- One sheet of the toothed inner core of a servo motor's stator. 64 sheets make a stack 32 mm high.
- Rotor: 35 mm across, eight poles, 0.5 mm air gap, field up to about 0.9 T, 333 Hz at top speed.
- Twelve ready-wound bobbins, 30° apart, slide on from outside. Their windows are 5.8 mm wide, and they fill the room from 19 to 32.2 mm from the axis.
- A yoke ring is then pressed on along the axis. Its twelve notches are 5.64 mm wide, with their floors 33.4 mm from the axis, and must close tightly on the iron.
- The bore has to stay round without help from the yoke.
- Peak torque on the whole stack: 3.82 N m.
- 1,280,000 sheets a year.

At 333 Hz the core must be laminated: 0.5 mm M400-50A, stamped in a progressive die from strip with bonding varnish, so that the stack needs no rivets.

The teeth point outward and have no heads at their tips, so a wound bobbin slips straight on. Each is 5.6 mm wide. It gathers the field of a 9.4 mm pitch, 0.9 × 9.4 / 5.6 = 1.5 T, which the steel still carries well.

At the 36 mm bore, bridges 0.5 mm thick and 3 mm wide join neighbouring teeth. They keep the star in one piece and the bore round. They also short some flux between teeth, but iron this thin soon saturates.

The tips end at 33.42 mm, 0.02 mm more than the yoke's notches, for a tight magnetic joint. Corners have 0.3 mm radii to spare the punches.

CAD program (CadQuery, mm):

```python
"""Tooth lamination."""

import math

import cadquery as cq

SLOTS = 12
SHEET_T = 0.5
SLOT_PITCH = 360 / SLOTS
AIR_BORE, BRIDGE, BRIDGE_W = 36, 0.5, 3
TOOTH_W = 5.6
SHOE_AT = 19
TOOTH_TIP = 33.4
TOOTH_TIGHT, PUNCH_R = 0.02, 0.3


def rotate(x, y, angle):
    a = math.radians(angle)
    return (x * math.cos(a) - y * math.sin(a), x * math.sin(a) + y * math.cos(a))


def slot_corners():
    """One slot, about the X axis, as (x, y) corners from one tooth's tip down to the bridge and up the next."""
    half = SLOT_PITCH / 2
    flank = [rotate(u, -TOOTH_W / 2, half) for u in (TOOTH_TIP + TOOTH_TIGHT, SHOE_AT)]
    side = flank + [(AIR_BORE / 2 + BRIDGE, BRIDGE_W / 2)]
    return [(x, -y) for x, y in side] + side[::-1]


def star_outline():
    return [rotate(x, y, k * SLOT_PITCH) for k in range(SLOTS) for x, y in slot_corners()]


sheet = (
    cq.Workplane("XY")
    .polyline(star_outline())
    .close()
    .extrude(SHEET_T)
    .edges("|Z")
    .fillet(PUNCH_R)
    .cut(cq.Workplane("XY").circle(AIR_BORE / 2).extrude(SHEET_T))
)

result = sheet
```
